This gear sits on the servo that swings a robot about its base, and drives a large gear in a greased room. Distances are from the motor's flange face, along its shaft.

- Shaft: 32 mm, ending at 48, with a shoulder at 4, a 10 by 8 by 40 key lying from 6 to 46, and an M10 thread in its end.
- Mating gear: module 2, 97 teeth, 20° pressure angle, 125 mm from the shaft, its face from 40 to 58.
- The motor goes in with the gear already on it, through a 62 mm hole.
- Torque: 16 N m rated, 41 N m at peak, in both directions; up to 3,550 rpm.
- Our shop hobs and hardens teeth but can't grind them.
- Volume: 400 a year.

A 125 mm centre distance with 97 teeth of module 2 leaves 28 teeth. The tip circle is then 60 mm, which passes the 62 mm hole with 1 mm all round.

At peak the tooth force is 41/0.028 = 1,460 N. Over the 18 mm of shared face that is about 116 MPa at the tooth root, comfortable for case-hardened 16MnCr5. The teeth run from 39 to 59, 1 mm past the mating gear at each end, so a small axial error costs no contact. They are cut 0.05 mm thin, to leave play for what hardening moves; only the bore is ground afterwards.

The hub is 48 mm across, below the 51 mm root circle, so the hob runs out freely. The bore's step lies at 49, 1 mm beyond the shaft's end. A washer in the 41 mm recess therefore pulls the gear against the shoulder and doesn't bottom on the shaft.

The model, in FreeCAD:

```python
"""J1 pinion."""

import math
import FreeCAD as App
import Part
from FreeCAD import Vector

LEAD_IN = 0.5
KEY_LARGE = (10, 8, 5)  # DIN 6885 A: b, h, seat; seat: its depth in the shaft
PRESSURE_ANGLE, BACKLASH = 20, 0.05  # the flanks stay as they are cut, under a thin case, for want of a gear grinder


def gap_half_angle(module, count, radius):
    """Half the angle of the gap between two involute teeth at that radius."""
    pitch, pressure = module * count / 2, math.radians(PRESSURE_ANGLE)
    roll = math.acos(min(1, pitch * math.cos(pressure) / radius))
    return (math.pi * module / 2 + BACKLASH) / (2 * pitch) - (math.tan(pressure) - pressure) + math.tan(roll) - roll


def tip_diameter(module, count):
    return module * (count + 2)


def tooth_gaps(module, count, z0, z1):
    """All gaps of a spur gear that has a tooth on +x."""
    root, tip = module * (count / 2 - 1.25), module * (count / 2 + 1.1)
    foot = module * count / 2 * math.cos(math.radians(PRESSURE_ANGLE))

    def spot(r, side):
        angle = side * gap_half_angle(module, count, r)
        return Vector(r * math.cos(angle), r * math.sin(angle), z0)

    edges = [
        Part.makeLine(spot(root, -1), spot(root, 1)),
        Part.makeLine(spot(root, 1), spot(foot, 1)),
        Part.Arc(spot(foot, 1), spot((foot + tip) / 2, 1), spot(tip, 1)).toShape(),
        Part.makeLine(spot(tip, 1), spot(tip, -1)),
        Part.Arc(spot(tip, -1), spot((foot + tip) / 2, -1), spot(foot, -1)).toShape(),
        Part.makeLine(spot(foot, -1), spot(root, -1)),
    ]
    gap = Part.Face(Part.Wire(edges)).extrude(Vector(0, 0, z1 - z0))
    return [gap.rotated(Vector(0, 0, 0), Vector(0, 0, 1), (i + 0.5) * 360 / count) for i in range(count)]


def keyway_top(bore, key):
    b, h, seat = key
    return bore / 2 - seat + h + 0.3


J1_SERVO_SHAFT = 32
SHAFT_SHOULDER = 4
J1_MODULE = 2
J1_PINION_TEETH = 28

start, z0, end = SHAFT_SHOULDER, 39, 59
hub = 48 / 2
tip = tip_diameter(J1_MODULE, J1_PINION_TEETH) / 2
bore = J1_SERVO_SHAFT / 2
recess, recess_floor = 41 / 2, 49

# (radius, z) corners of the outside, then of the bore from the top down, with their edges broken
profile = [
    (hub - LEAD_IN, start),
    (hub, start + LEAD_IN),
    (hub, z0),
    (tip - LEAD_IN, z0),
    (tip, z0 + LEAD_IN),
    (tip, end - LEAD_IN),
    (tip - LEAD_IN, end),
    (recess + LEAD_IN, end),
    (recess, end - LEAD_IN),
    (recess, recess_floor),
    (bore + LEAD_IN, recess_floor),
    (bore, recess_floor - LEAD_IN),
    (bore, start + LEAD_IN),
    (bore + LEAD_IN, start),
]
points = [Vector(r, 0, z) for r, z in profile]
blank = Part.Face(Part.makePolygon(points + points[:1])).revolve(Vector(0, 0, 0), Vector(0, 0, 1), 360)
# Turn the seam into a tooth gap, so that no tooth tip is split
blank.rotate(Vector(0, 0, 0), Vector(0, 0, 1), 180 / J1_PINION_TEETH)

gaps = tooth_gaps(J1_MODULE, J1_PINION_TEETH, z0, end)
key_width = KEY_LARGE[0]
keyway = Part.makeBox(keyway_top(J1_SERVO_SHAFT, KEY_LARGE), key_width, end - start, Vector(0, -key_width / 2, start))

result = blank.cut(gaps + [keyway])
Part.show(result)
```
